Each stator slot of a 400 V servo motor needs insulation between copper and steel. There are 36 slots a motor, so 28,800 pieces a year.

Measured by radius from the motor's axis, the slot runs from 52 to 71 mm. It is 4.5 mm wide at 52 and 7.8 mm at 71, with straight sides and 1 mm corners at the bottom. The stack is 200 mm long. Seven turns of eight 1.0 mm wires are wound in through the open side toward the axis; a separate closure later slides in there, inside your part.

The inverter's link stands at about 540 V. The winding is switched off at 130 °C, and the stator sees 140 °C once while it is bonded into its housing. Wires must not touch the stack's sharp end edges.

The slot has one section from end to end, so the liner is a channel drawn to that section and cut to length. PET insulates well, slides in without tearing and stands the 130 °C limit, though with little to spare. That makes the thermal trip essential.

The wall is 0.5 mm, stiff enough to push 200 mm into a slot. It follows the slot's sides and its 1 mm corners, with 0.5 mm corners inside, and stays open toward the axis for winding.

The room left is about 94 mm². The 56 wires hold 56 x 0.785 = 44 mm² of copper, so they fill just under half, which hand winding can manage.

At 206 mm the liner stands 3 mm out of the stack at each end. These cuffs keep the wires off the edges where they turn into the winding heads.

The part in CadQuery (millimetres):

```python
"""Slot liner."""

import math
import cadquery as cq

SHEETS = 400
SHEET_T = 0.5
SLOTS = 36
TOOTH_W = 4.6
SLOT_FROM = 52
SLOT_TO = 71
SLOT_R = 1
LINER_T, LINER_CUFF = 0.5, 3
STACK_L = SHEETS * SHEET_T
SLOT_ANGLE = 360 / SLOTS


def slot_half_width(radius, inset=0):
    """Half a slot's width between parallel-sided teeth."""
    half = math.radians(SLOT_ANGLE / 2)
    return radius * math.tan(half) - (TOOTH_W / 2 + inset) / math.cos(half)


def slot_body(inset, start, end, radius, length):
    near, far = slot_half_width(start, inset), slot_half_width(end, inset)
    return (
        cq.Workplane("XY")
        .polyline([(start, -near), (end, -far), (end, far), (start, near)])
        .close()
        .extrude(length)
        .edges("|Z and >X")
        .fillet(radius)
    )


liner_l = STACK_L + 2 * LINER_CUFF
liner = slot_body(0, SLOT_FROM, SLOT_TO, SLOT_R, liner_l).cut(
    slot_body(LINER_T, SLOT_FROM - 1, SLOT_TO - LINER_T, SLOT_R - LINER_T, liner_l)
)

result = liner
```
